- In a servo's gear train, this wheel takes torque from a small pinion and passes it to a larger pinion on its own axis.
- Datum: its axis, with z = 0 at the larger pinion's shoulder, mm.
- Driving pinion: 10 teeth, module 0.3, profile shift 0.4, at 8.21 centre distance, teeth from z -0.1 to 2.1. Ratio 4.4.
- Carried pinion: 9 teeth, module 0.4, profile shift 0.45, turned down to Ø4.3 from z 0 to 1.8. The two must turn as one.
- Stall torque: 0.57 N m, in both directions.
- Room: fixed metal below z -0.3, another wheel above z 2.1, and a Ø6.5 shaft 10.28 away.
- Greased, indoors; 3,000 a year.

The ratio fixes 44 teeth of module 0.3, with a Ø13.8 tip circle. It passes the neighbouring shaft by 10.28 - 3.25 - 6.9 = 0.13 mm, so a larger module has no room.

At 1.8 mm thick, the wheel keeps 0.3 mm to the parts below and above. It uses the whole length of the pinion's turned-down end.

The blank is turned from 16MnCr5, its bore broached and its rim hobbed, then case-hardened. The Ø3.6 bore has nine notches out to Ø4.285 that take the pinion's own teeth. At stall they carry 570 / 1.97 = 290 N on 9 x 0.34 x 1.57 = 4.8 mm² beside the countersink, about 60 MPa. The 0.015 mm press on the tips therefore only has to stop the wheel from sliding off.

One end of the bore is countersunk to Ø4.4.

The part in CadQuery (millimetres):

```python
"""Third wheel."""

import math
import cadquery as cq

PRESSURE_ANGLE, BACKLASH = 20, 0.01  # off each gear's tooth thickness
# Gears: module, teeth, shift, tip
WHEEL_3 = (0.3, 44, 0, 13.8)
LAST_PINION = (0.4, 9, 0.45, 4.65)
PIN_BORE = 1.5
WHEEL_3_T = 1.8
# Hub: pinion, stub, bore
LARGE_HUB = (LAST_PINION, 4.3, 3.6)
HUB_PRESS = 0.015
HUB_RING = 0.1  # each wheel's bore is countersunk this much wider than the pinion's end


def polar(r, angle):
    return r * math.cos(math.radians(angle)), r * math.sin(math.radians(angle))


def involute(angle):
    return math.tan(angle) - angle


def root_diameter(gear):
    module, count, shift, _ = gear
    return module * (count - 2.5 + 2 * shift)


def flank(gear, tip, root, backlash):
    """Radius and half tooth angle at points up an involute flank."""
    module, count, shift, _ = gear
    rack, pitch = math.radians(PRESSURE_ANGLE), module * count / 2
    base = pitch * math.cos(rack)
    at_base = (module * (math.pi / 2 + 2 * shift * math.tan(rack)) - backlash) / (2 * pitch) + involute(rack)
    radii = [root / 2 + (tip - root) / 2 * share for share in (0, 0.15, 0.4, 0.7, 1)]
    return [(r, math.degrees(at_base - involute(math.acos(base / r)))) for r in radii]


def teeth(gear, tip, root, backlash=BACKLASH):
    """The outline of a spur gear with a tooth on +X."""
    count = gear[1]
    step = 360 / count
    side = flank(gear, tip, root, backlash)
    (foot_r, foot), (tip_r, land) = side[0], side[-1]
    outline = cq.Workplane("XY").moveTo(*polar(foot_r, -foot))
    for middle in (k * step for k in range(count)):
        rise = [polar(r, middle - half) for r, half in side]
        fall = [polar(r, middle + half) for r, half in reversed(side)]
        outline = (
            outline.spline(rise[1:], includeCurrent=True)
            .threePointArc(polar(tip_r, middle), fall[0])
            .spline(fall[1:], includeCurrent=True)
            .threePointArc(polar(foot_r, middle + step / 2), polar(foot_r, middle + step - foot))
        )
    return outline.close()


def hub_outline(hub):
    """A wheel's bore, notched for the pinion's teeth."""
    pinion, stub, bore = hub
    return teeth(pinion, stub - HUB_PRESS, bore, backlash=0)


gear = WHEEL_3
thickness = WHEEL_3_T
hub = LARGE_HUB

result = (
    teeth(gear, gear[3], root_diameter(gear))
    .extrude(thickness)
    .cut(hub_outline(hub).extrude(thickness))
    .faces(">Z")
    .workplane(origin=(0, 0, thickness))
    .cskHole(PIN_BORE, hub[1] + HUB_RING, 90)
)
```
